Coin cells 20 mm across and 1.6 to 3.2 mm high are laid by tweezers into a sprung ring on a press's ram, which centres them and then sinks out of the way as a sealing cup pushes it down. Taking the underside of the retaining nut as datum, the nut is 5 mm thick with a 31 mm bore, its threaded skirt is 34.5 mm across inside and reaches 9.5 mm down, the cell rests at 11 mm on an anvil whose 20.0 mm post fills the ring's middle, and a spring 28.4 mm inside and 32 mm outside lifts the ring with 14 to 22 N; it may sink 6.1 mm, to a 27 mm step on the anvil. Before it meets the cup it has to enter a 31 mm guide bore. Expect up to 20 cells a day with spilt electrolyte, and 300 presses a year.

The ring slides on three hard or close-fitting parts and gets wet with electrolyte, so I turn it from 440C, harden it to 58 HRC and grind the sliding faces.

The bore is 20.1 mm: 0.1 mm over both the cell and the anvil's post. It runs straight through, so the ring can sink past the can. The outside is 30.9 mm and has the same 0.1 mm in the nut and in the guide. A 1 mm chamfer on the outer top edge finds the guide, and 0.5 mm on the inner one helps the cell in.

The top stands 13.5 mm over the datum, 2.5 mm above the anvil, so the ring surrounds the whole height of a 1.6 mm cell.

A flange 34 mm across and 3 mm thick catches under the nut and gives the spring its seat. Its underside also reaches the anvil's step and ends the travel. A shallow relief above the flange lets the grinding wheel run out.

The part in OpenSCAD (millimetres):

```openscad
// Nest. Locates the cell, and sinks under the cup until it is clear of the can.
// z = 0 is the flange's underside, 3 mm below the underside of the retaining nut.

$fn = 96;

SLIP = 0.1;  // loose sliding clearance
BREAK = 0.3;
EDGE = 0.5;
BEVEL = 1;
UNDERCUT_DEPTH = 0.3;
HOLDER_Z = 122.5;
LOWER_H = 54;
DIE_NUT_T = 5;
NEST_D = 31;
NEST_PROUD = 8.5;
CELL_SEAT = 20.1;  // takes IEC 60086 cells CR2016, CR2025 and CR2032: 20 across, 1.6 to 3.2 high
NEST_FLANGE_D = 34;
NEST_FLANGE_T = 3;
NEST_RELIEF = 1.3;
DIE_NUT_Z = HOLDER_Z + LOWER_H;
NEST_TOP = DIE_NUT_Z + DIE_NUT_T + NEST_PROUD;
NEST_Z = DIE_NUT_Z - NEST_FLANGE_T;

// Half section from [diameter, z] points; a third value chamfers the corner.
module outline(points) {
    n = len(points);
    corners = [for (p = points) [p[0] / 2, p[1]]];
    polygon([
        for (k = [0 : n - 1])
            let (corner = corners[k], c = points[k][2])
            each is_undef(c)
                ? [corner]
                : [for (other = [corners[(k + n - 1) % n], corners[(k + 1) % n]])
                    corner + (other - corner) / norm(other - corner) * c]
    ]);
}

function step(d, start, end) = [[d, start], [d, end]];

// A square grinding relief above a shoulder that carries little.
function plain_relief(d, shoulder, width) =
    [each step(d - 2 * UNDERCUT_DEPTH, shoulder, shoulder + width), [d, shoulder + width]];

module nest() {
    d = NEST_D - SLIP;
    top = NEST_TOP - NEST_Z;
    rotate_extrude()
        outline([
            [CELL_SEAT, 0, EDGE],
            [NEST_FLANGE_D, 0, BREAK],
            [NEST_FLANGE_D, NEST_FLANGE_T],
            each plain_relief(d, NEST_FLANGE_T, NEST_RELIEF),
            [d, top, BEVEL],
            [CELL_SEAT, top, EDGE]
        ]);
}

nest();
```
